The cam column of a wafer indexer turns at 33 rpm about this fixed upright. Datum: the column's nominal axis, 100 mm from the turret's, and the base's top face.

- Base: bore 46 mm, 6 mm deep, its centre 0.5 mm off the datum, square to the line to the turret. From below, four M4 screws on radius 17 about the bore's centre, at 45° to that line, can each travel ±15°, and a 14 mm hole gives access to the middle.
- Setting: with everything fitted, the column must shift 0.13 mm to or from the turret, from below.
- Bearings: bore 17 mm, inner rings 22.8 and 21.2 mm across, at heights 44 to 54 and 87 to 94, with a loose sleeve between. An M17 × 1 nut, 5 mm high, clamps them from above.
- Room: a hub with a 30 mm bore turns from height 2 to 44; a cap closes the top at 104.
- Jam loads, estimated: 740 N sideways at height 5.5, 165 N at 33.
- Clean air; 60 a year.

The column has to be moved by hundredths of a millimetre after assembly. An eccentric flange does it without shims: the shaft stands 0.5 mm off the flange's centre, and turning the flange by 15° moves it 0.5 × sin 15° = 0.13 mm. A screwdriver slot in the underside turns it, and four M4 threads clamp it.

The piece is turned from 303 stainless, which needs no plating on the ground bearing seat. The flange is 45.96 mm across and ends at height 1, which leaves 1 mm under the hub. A 2 mm radius joins it to the shaft.

The shaft is 22 mm thick up to height 44. That gives the lower bearing a shoulder just inside its 22.8 mm inner ring. Above, 17 mm carries both bearings, and the thread ends at 101, below the cap.

Bending is greatest at the lower bearing: (740 × 43.5 + 165 × 16) / 482 mm³ = 72 MPa, which this steel bears easily.

CAD program (CadQuery, mm):

```python
"""Axle."""

import cadquery as cq

BEARINGS = {"6003": (17, 22.8, 35, 10), "6903": (17, 21.2, 30, 7)}  # bore, inner ring, outside, width
SLIP = 0.04
FINE_PITCH = 1
AXLE_FLANGE, AXLE_FLANGE_Z, AXLE_D, COLUMN_BEARINGS = 46, (-6, 1), 22, (44, 87)
AXLE_THROW = 0.5
AXLE_SLOT = (9, 3, 3)
AXLE_CIRCLE = 17
AXLE_NUT_Z = COLUMN_BEARINGS[1] + BEARINGS["6903"][3]
AXLE_TOP = 101
AXLE_SCREW_D = 4


def stud(d, shoulder, tip, pitch):
    """Corners of a turned thread, from its relief at the shoulder to its chamfered tip."""
    way = 1 if tip > shoulder else -1
    root, relief = d - 1.4 * pitch, shoulder + way * 2 * pitch
    return [(root, shoulder), (root, relief), (d, relief), (d, tip - way * 0.7 * pitch), (root, tip)]


seat, relief, (foot, top) = BEARINGS["6003"][0], AXLE_NUT_Z - 2.5, AXLE_FLANGE_Z
long, wide, deep = AXLE_SLOT

# (diameter, z) corners
profile = [
    (0, top),
    (AXLE_D, top),
    (AXLE_D, COLUMN_BEARINGS[0]),
    (seat, COLUMN_BEARINGS[0]),
    (seat, relief),
    *stud(seat, relief, AXLE_TOP, FINE_PITCH),
    (0, AXLE_TOP),
]
shaft = (
    cq.Workplane("XZ")
    .polyline([(d / 2, z) for d, z in profile])
    .close()
    .revolve(360, (0, 0, 0), (0, 1, 0))
)

# The flange, its slot and its screws are off the shaft's axis by the throw
flange_plane = cq.Plane(origin=(0, AXLE_THROW, foot))
flange = cq.Workplane(flange_plane).circle((AXLE_FLANGE - SLIP) / 2).extrude(top - foot)
slot = cq.Workplane(flange_plane).slot2D(long + wide, wide).extrude(deep)
screws = (
    cq.Workplane(flange_plane)
    .polarArray(AXLE_CIRCLE, 45, 360, 4)
    .circle(AXLE_SCREW_D / 2)
    .extrude(top - foot + 1)
)

result = (
    shaft.union(flange)
    .edges("%CIRCLE")
    .filter(lambda e: abs(e.Center().z - top) < 1e-3 and abs(e.radius() - AXLE_D / 2) < 1e-3)
    .fillet(2)
    .cut(slot)
    .cut(screws)
)
```
